A drive shaft runs in two bearings in a machine's walls and a third, in a pillow block, outside its chain wheel. A loose piece under the pillow block brings that third bearing into line.

Datum: top of the welded pad, below the shaft's axis.

- Shaft axis at 157 mm. Pillow block: 60 mm from foot to axis, foot 60 x 220 mm, two M16 bolts 170 mm apart.
- Pad: 60 x 220 mm, tapped for the same bolts, which pass through the riser.
- The welded pad's height varies from frame to frame.
- Load: 11 kN downward at peak torque.
- The chain wheel's rim clears the pad by 3 mm. It slides off over the pad once the riser is out.
- Beside the riser, the wheel is 46 mm from the middle and a guard 48 mm.
- 40 a year.

The height is what counts: 157 - 60 = 97 mm nominal. A third bearing out of line would bend the shaft at every turn, and the pad is welded, so the riser starts as 100 mm bar and its top is faced to the height that the frame needs.

It has the footprint of pad and pillow block, 60 x 220 mm, which stays clear of wheel and guard. Under 11 kN the solid block sees less than 1 MPa, so S235 is plenty, and a welded stool would only add seams and distortion.

Two 17.5 mm holes, 170 mm apart, go right through. The pillow block's own bolts then clamp both pieces to the pad. With those two bolts and the shaft's end bolt out, pillow block and riser come off, and the wheel has its path.

The part in build123d (millimetres):

```python
"""Bearing riser. It is faced to the height that brings the third bearing in line with the other two."""

from build123d import *

LOWER_Z = 872
PILLOW_H = 60
PILLOW_FOOT = (60, 220, 24)
PILLOW_BOLTS = 170
PILLOW_BOLT = (16, 150)
PAD_T = 25
PAD_Z = 690  # underside of the pad, so low that the chain wheel slides off over the pad
RISER_H = LOWER_Z - PILLOW_H - PAD_Z - PAD_T
CLEARANCE = {4: 4.5, 5: 5.5, 6: 6.6, 8: 9, 10: 11, 12: 13.5, 16: 17.5, 20: 22}
RIGHT = (1, 0, 0)
UP = (0, 0, 1)
DOWN = (0, 0, -1)
LOW = (Align.CENTER, Align.CENTER, Align.MIN)
CUT = Mode.SUBTRACT
SIDES = (1, -1)


def facing(at, way=UP, x=None):
    """A place whose z axis points along way."""
    return Plane(origin=at, z_dir=way, x_dir=x or (DOWN if way[0] else RIGHT)).location


def slab(x, y, z, mode=Mode.ADD):
    """A block; each size is a pair of limits, or a width about zero."""
    spans = [sorted(v) if isinstance(v, tuple) else (-v / 2, v / 2) for v in (x, y, z)]
    with Locations(tuple(a for a, b in spans)):
        Box(*(b - a for a, b in spans), align=Align.MIN, mode=mode)


def boss(d, length, *points, way=UP, mode=Mode.ADD):
    with Locations(*[facing(p, way) for p in points or [(0, 0, 0)]]):
        Cylinder(d / 2, length, align=LOW, mode=mode)


def drill(d, depth, *points, way=UP):
    boss(d, depth, *points, way=way, mode=CUT)


def pillow_bolts(z, x=0, y=0):
    return [(x, y + s * PILLOW_BOLTS / 2, z) for s in SIDES]


with BuildPart() as riser:
    slab(*PILLOW_FOOT[:2], (0, RISER_H))
    drill(CLEARANCE[PILLOW_BOLT[0]], RISER_H, *pillow_bolts(0))

result = riser.part
```
